The fixed end of a valve's bellows needs an anchor that also closes the joint between vacuum body and air actuator. Datum: the ledge in the body on which it rests.

The ledge lies in a 63 mm register. Inside it is an O-ring gland, 59.6 mm outside and 2.3 mm deep, for a 51 x 3 mm FKM ring, and then a 52.4 mm throat. The actuator's 62.9 mm spigot presses down at 2.5 mm above datum; four bolts give about 12 kN together. The 316L bellows has a 0.1 mm wall and a cuff of 29 mm bore, which spans 3.5 to 5.5 mm below datum.

A 26.5 mm spring passes through the middle. The O-ring has to travel with the actuator when it is lowered in. Underneath are vacuum and process gas; the valve works at 5 to 70 °C, and its body is baked at 150 °C. We need 1,500 a year, with a leak below 1e-9 mbar l/s.

The bellows decides the material: 316L to 316L welds cleanly. The ring is turned from bar in one profile.

Its 62.9 mm rim is 2.5 mm thick and is clamped metal to metal between ledge and spigot. With the rim's chamfer taken off, 258 mm² of ledge carries the bolts: 12,000 / 258 = 47 MPa. The O-ring's squeeze is thus set by the gland's depth, and not by the torque.

A 52 mm pilot reaches 3.5 mm down into the throat. The 51 mm O-ring stretches onto it and clings there while the unit is lowered; a 1 mm chamfer leads the pilot in.

Below the pilot is a lip 2 mm long and 28.98 mm across, for the cuff. It is only 0.35 mm thick, so that it heats up along with the bellows' 0.1 mm wall. The 28.3 mm bore lets the spring through.

The model, in build123d:

```python
"""Bellows ring. The bellows' cuff fits over its thin weld lip."""

from build123d import *

EDGE = 0.3
RECESS_D = 63
RECESS_LEAD = 1
REGISTER_PLAY = 0.1
PILOT_D = 52
PILOT_H = 3.5
RING_T, LIP_T = 2.5, 0.35
BELLOWS_ID = 29
CUFF_L, CUFF_PLAY = 2, 0.02


def corners(sketch, *places):
    """The sketch's vertices at these places."""
    return [sketch.vertices().sort_by_distance((*place, 0))[0] for place in places]


rim, lip = (RECESS_D - REGISTER_PLAY) / 2, (BELLOWS_ID - CUFF_PLAY) / 2
with BuildPart() as ring:
    with BuildSketch(Plane.XZ) as half:
        Polygon((lip - LIP_T, -PILOT_H - CUFF_L), (lip, -PILOT_H - CUFF_L), (lip, -PILOT_H), (PILOT_D / 2, -PILOT_H),
                (PILOT_D / 2, 0), (rim, 0), (rim, RING_T), (lip - LIP_T, RING_T), align=None)
        chamfer(corners(half, (PILOT_D / 2, -PILOT_H)), RECESS_LEAD)
        chamfer(corners(half, (rim, 0), (rim, RING_T)), EDGE)
    revolve()

result = ring.part
```
